An operator reads "open" or "closed" from a plastic flag behind a window 15 mm high. We need the crank on the breaker's main shaft that moves this flag.

Take the shaft's axis as datum, with angles from straight back, upward positive. The shaft is 22 mm in diameter and turns by +50° as the breaker closes. The flag pivots 57 mm in front of the axis and 40 mm below it. Its two fields lie on a drum of 55.5 mm radius.

The flag is driven through a radial slot, 4.2 mm wide, by a 4 mm dowel pin 10 mm long. The pin may run between 50 and 56.5 mm from the flag's pivot. The flag turns in a plane 36 to 39 mm left of the breaker's middle, and the crank stands outside it.

A steel plate begins 15 mm behind the shaft's axis. Only the flag's own weight loads the crank, but the stroke takes 30 ms. Make 4,000 a year.

The pin's place decides this part. At 18 mm radius, and at 190° when open, it swings 25° to each side of the line that joins the two pivots. Its distance from the flag's pivot then changes only between 51.6 and 53.9 mm, well inside the slot. The flag turns 16°, which moves the drum 55.5 x 0.283 = 15.7 mm: just enough to change the field in a 15 mm window.

The crank is a flat 5 mm plate of S355, welded to the shaft so that it cannot slip in a 30 ms stroke. The thickness also gives the dowel a long seat, in a hole reamed 0.02 mm under its size.

With a 14.5 mm radius the hub clears the plate behind by 0.5 mm. There are 3.5 mm of steel round both the shaft and the pin.

Laser cutting suits 4,000 a year without a press tool. Zinc plating waits until the crank is on its shaft.

The model, in FreeCAD:

```python
"""Flag crank."""

import math
import FreeCAD as App
import Part
from FreeCAD import Vector

PRESS = 0.02


def polar(centre, radius, angle):
    return centre + Vector(0, radius * math.cos(math.radians(angle)), radius * math.sin(math.radians(angle)))


def heading(a, b):
    return math.degrees(math.atan2(b.z - a.z, b.y - a.y))


HUB = Vector(0, 0, 0)
PLY_T = 5
MAIN_D = 22
CRANK_HUB = 14.5
FLAG_CRANK = (18, 190)
PEG_D = 4


def limb(a, ra, b, rb):
    """Two circles and the tangents between them."""
    way, spread = heading(a, b), math.degrees(math.acos((ra - rb) / (b - a).Length))
    heel = [polar(a, ra, way + t) for t in (spread, 180, -spread)]
    toe = [polar(b, rb, way + t) for t in (-spread, 0, spread)]
    return Part.Face(Part.Wire([
        Part.Arc(*heel).toShape(),
        Part.LineSegment(heel[2], toe[0]).toShape(),
        Part.Arc(*toe).toShape(),
        Part.LineSegment(toe[2], heel[0]).toShape(),
    ]))


def crank(t, hub, bore, eye, hole, arm):
    """A flat piece, from x = 0 to t."""
    along = Vector(1, 0, 0)
    end = polar(HUB, *arm)
    blank = limb(HUB, hub, end, eye).extrude(along * t)
    holes = [
        Part.makeCylinder(bore / 2, t, HUB, along),
        Part.makeCylinder(hole / 2, t, end, along),
    ]
    return blank.cut(holes)


result = crank(PLY_T, CRANK_HUB, MAIN_D, 5.5, PEG_D - PRESS, FLAG_CRANK)
Part.show(result)
```
